On the side of a robot's elbow is a round room full of plugs and leads. Please design its lid.

The elbow's rim is machined flat, 163 mm across outside and 6.5 mm wide. Five M4 threads, each in a 13 mm boss level with the rim, lie on a 146 mm circle, evenly spaced, the first at 190°. Between them the rim has five notches 20 mm wide, in which split rubber grommets hold the leads; they stand 0.3 mm above the rim and must be pressed down. A rubber gasket, 0.85 mm when squeezed, lies between.

Leave 12 mm free above the rim, as the leads bow up when they are pushed in. The lid gets knocks from workpieces and hot spatter, and the joint must meet IP54. Nothing stands close outside it. It comes off only to change a lead. The elbow is a painted aluminium casting. Quantity: 300 a year.

Knocks and spatter call for metal with some thickness, and 300 a year for cheap tooling. So this is a sand casting in A356, faced on its joint and drilled.

It is a round pan, 163 mm across and 21 mm high. The roof is 4 mm thick, which leaves 17 mm inside for the leads. The rim is 6 mm wide and unbroken, so it bears on gasket and grommets all the way round.

The outer edge has a radius of 16 mm, off which a workpiece slides, and the inner one 11 mm, so the wall stays fairly even round the bend. The sides lean about 2° to leave the sand.

Five bosses of 13 mm carry the screws. Their heads sit in 8 mm counterbores, 7 mm above the joint, so nothing stands out and the screws stay short.

CAD program (build123d, mm):

```python
"""Elbow cover. The origin is on the robot's elbow axis, not on the lid: the lid's middle is at x = -168, z = 180, its joint at y = 128.85, and its roof faces +y.
The screws' angles run from +x toward +z."""

import math
from typing import NamedTuple
from build123d import *

DRAFT = math.tan(math.radians(1.1))
STOCK = 3
GASKET = 0.85  # 1 mm NBR, as it is squeezed
PITCH = {3: 0.5, 4: 0.7, 5: 0.8, 6: 1, 8: 1.25, 10: 1.5}
TAP_DRILL = {3: 2.5, 4: 3.3, 5: 4.2, 6: 5, 8: 6.8, 10: 8.5}
CLEARANCE = {3: 3.4, 4: 4.5, 5: 5.5, 6: 6.6, 8: 9, 10: 11}
DRILL_POINT = 0.3  # of the diameter
X, Y, Z = Vector(1, 0, 0), Vector(0, 1, 0), Vector(0, 0, 1)
ALONG = {"x": X, "y": Y, "z": Z}


def point(axis, at, u, v):
    return Vector({"x": (at, u, v), "y": (u, at, v), "z": (u, v, at)}[axis])


def across(axis, at):
    """The sketch plane square to an axis; it has the two other coordinates, in the order x, y, z."""
    return Plane(point(axis, at, 0, 0), x_dir=Y if axis == "x" else X, z_dir=-Y if axis == "y" else ALONG[axis])


def polar(radius, angle, centre=(0, 0)):
    return centre[0] + radius * math.cos(math.radians(angle)), centre[1] + radius * math.sin(math.radians(angle))


def bolt_circle(pcd, count, start=0, centre=(0, 0)):
    return [polar(pcd / 2, start + 360 * k / count, centre) for k in range(count)]


def disc(d, centre=(0, 0)):
    return [(*centre, d / 2)]


def inset(shape, by):
    return [(u, v, r - by) for u, v, r in shape]


def tangents(shape):
    """The straight runs of a shape: start, end and heading of each."""
    runs = []
    for (u0, v0, r0), (u1, v1, r1) in zip(shape, (*shape[1:], shape[0])):
        heading = math.degrees(math.atan2(v1 - v0, u1 - u0) - math.asin((r1 - r0) / math.hypot(u1 - u0, v1 - v0)))
        runs.append((polar(r0, heading - 90, (u0, v0)), polar(r1, heading - 90, (u1, v1)), heading))
    return runs


def sketch(shape):
    if len(shape) == 1:
        return Face(Wire.make_circle(shape[0][2], Plane((*shape[0][:2], 0))))
    edges, runs = [], tangents(shape)
    for (u, v, r), (_, arrive, before), (leave, end, after) in zip(shape, (runs[-1], *runs), runs):
        if abs(r) > 1e-6:
            turn = (after - before) % 360 - 360 * (r < 0)
            edges.append(Edge.make_three_point_arc(arrive, polar(r, before + turn / 2 - 90, (u, v)), leave))
        edges.append(Edge.make_line(leave, end))
    return Face(Wire(edges))


def chamfered(profile):
    """A turned profile of (diameter, z, chamfer) as plain (radius, z) points."""
    points, out = [Vector(d / 2, z) for d, z, *_ in profile], []
    for k, (_, _, *size) in enumerate(profile):
        ways = [(points[n % len(points)] - points[k]).normalized() * size[0] for n in (k - 1, k + 1)] if size else [Vector()]
        out += [((points[k] + way).X, (points[k] + way).Y) for way in ways]
    return out


def pad(shape, axis, start, end, mode=Mode.ADD):
    extrude(across(axis, start) * sketch(shape), end - start, dir=ALONG[axis], mode=mode)


def drafted(shape, axis, start, end, parting=0, true_at=None, rounds=(0, 0), slope=DRAFT, mode=Mode.ADD):
    """A pad or pocket that narrows away from the parting (or widens, with a negative slope), with its end edges rounded."""
    levels = [start, *([parting] if min(start, end) < parting < max(start, end) else []), end]
    true_at = min(levels, key=lambda h: abs(h - parting)) if true_at is None else true_at
    with BuildPart() as feature:
        loft([across(axis, h) * sketch(inset(shape, slope * (abs(h - parting) - abs(true_at - parting)))) for h in levels], ruled=True)
        for level, radius in zip((start, end), rounds):
            if radius:
                fillet(min(feature.faces().filter_by(GeomType.PLANE), key=lambda f: abs(f.center().dot(ALONG[axis]) - level)).edges(), radius)
    add(feature.part, mode=mode)


def spun(shape, at=(0, 0, 0), along=Z, mode=Mode.ADD):
    """A shape of (radius, height) revolved about an axis."""
    axis = Plane(at, z_dir=along)
    revolve(Plane(at, x_dir=axis.x_dir, z_dir=-axis.y_dir) * sketch(shape), Axis(at, along), mode=mode)


def turned(profile, at=(0, 0, 0), along=Z, mode=Mode.ADD):
    spun([(r, z, 0) for r, z in chamfered(profile)], at, along, mode)


class Holes(NamedTuple):
    """Like holes. Their spots lie on the face that a head bears on; sink is a counterbore (across, high) over that face."""

    spots: list
    into: Vector
    d: float
    depth: float
    kind: str = "through"  # or blind, blind reamed, tap, tap through, ream, ream through
    sink: tuple = ()
    onward: float = 0  # a port is drilled on so far past its thread

    def then(self, gap, d, depth, kind="tap"):
        """The holes that these lead into."""
        return Holes([p + self.into * gap for p in self.spots], self.into, d, depth, kind)

    def placed(self, location):
        return self._replace(spots=[(location * Pos(p)).position for p in self.spots], into=(location * Pos(self.into)).position - location.position)

    def drilled(self):
        """The drill's diameter, and how deep it goes at that diameter."""
        if self.kind.startswith("tap"):
            return TAP_DRILL[self.d], self.depth + (self.onward or 3 * PITCH[self.d] * (self.kind == "tap"))
        return (round(self.d - (0.2 if self.d < 13 else 0.5), 1), self.depth + (self.kind == "ream")) if self.kind.startswith("ream") else (self.d, self.depth)

    def threads(self):
        return [{"male": False, "d": self.d, "pitch": PITCH[self.d], "from": list(p), "to": list(p + self.into * self.depth)} for p in self.spots]

    def solids(self):
        drill, deep = self.drilled()
        top = [(0, -self.sink[1]), (self.sink[0], -self.sink[1]), (self.sink[0], 0), (self.d, 0)] if self.sink else [(0, -0.5), (self.d, -0.5)]
        step = [(self.d, self.depth), (drill, self.depth)] if self.kind in ("tap", "ream") else []
        end = [(self.d, self.depth + 0.5), (0, self.depth + 0.5)] if "through" in self.kind else [(drill, deep), (0, deep + DRILL_POINT * drill)]
        with BuildPart() as hole:
            turned(top + step + end)
        return [Plane(p, z_dir=self.into) * hole.part for p in self.spots]


def holes(axis, at, way, spots, d, depth, kind="through", sink=()):
    return Holes([point(axis, at, *p) for p in spots], ALONG[axis] * way, d, depth, kind, sink)


class Flat(NamedTuple):
    """A milled level, with all that stood over it inside the shape. It is open if a cutter may run out past the shape."""

    axis: str
    at: float
    way: int
    shape: list
    high: float
    open: bool = True

    @property
    def into(self):
        return ALONG[self.axis] * self.way

    def solids(self):
        with BuildPart() as room:
            pad(self.shape, self.axis, self.at, self.at - self.way * self.high)
        return [room.part]


def cut(*features):
    for feature in features:
        add(feature.solids(), mode=Mode.SUBTRACT)


LOBE = (-168, 180)
LOBE_D = 168
LOBE_FACE = 128
LOBE_TOP = 150
LOBE_SCREWS = bolt_circle(LOBE_D - 22, 5, 190, LOBE)
LOBE_COVER_BOLTS = holes("y", LOBE_FACE + 8, -1, LOBE_SCREWS, CLEARANCE[4], 8, sink=(8, 15))


class Cover(NamedTuple):
    """A cast pan with a rounded back and a boss at each screw; hub is a boss for a bearing."""

    shape: list
    axis: str
    face: float
    top: float
    edge: float
    bolts: Holes
    hub: tuple = ()

    @property
    def way(self):
        return 1 if self.top > self.face else -1

    @property
    def parting(self):
        return self.face - self.way * 2

    @property
    def bosses(self):
        return [[v for name, v in zip("xyz", spot) if name != self.axis] for spot in self.bolts.spots]

    def joint(self):
        return Flat(self.axis, self.face, self.way, inset(self.shape, -2), STOCK + 1)

    def skin(self):
        with BuildPart() as skin:
            drafted(self.shape, self.axis, self.parting, self.top, self.parting, self.face, (0, self.edge), 2 * DRAFT)
            if self.hub:
                drafted(disc(64, self.hub), self.axis, self.top - self.way, self.top + self.way * 4, self.parting)
        return skin.part

    def room(self):
        mouth = self.parting - self.way
        with BuildPart() as room:
            drafted(inset(self.shape, COVER_RIM), self.axis, mouth, self.top - self.way * COVER_WALL, mouth, self.face, (0, self.edge - 5), 2 * DRAFT)
            for spot in self.bosses:
                drafted(disc(13, spot), self.axis, mouth - self.way, self.top, mouth - self.way, self.face, slope=-2 * DRAFT, mode=Mode.SUBTRACT)
            if self.hub:
                drafted(disc(60, self.hub), self.axis, self.top - self.way * 8, self.top, self.top, mode=Mode.SUBTRACT)
        return room.part


def cast_cover(cover, *cuts):
    with BuildPart() as piece:
        add(cover.skin())
        add(cover.room(), mode=Mode.SUBTRACT)
        cut(cover.joint(), cover.bolts, *cuts)
    return piece.part


COVER_RIM, COVER_WALL = 6, 4
ELBOW_COVER = Cover(inset(disc(LOBE_D, LOBE), DRAFT * LOBE_FACE), "y", LOBE_FACE + GASKET, LOBE_TOP, 16, LOBE_COVER_BOLTS)

result = cast_cover(ELBOW_COVER)
```
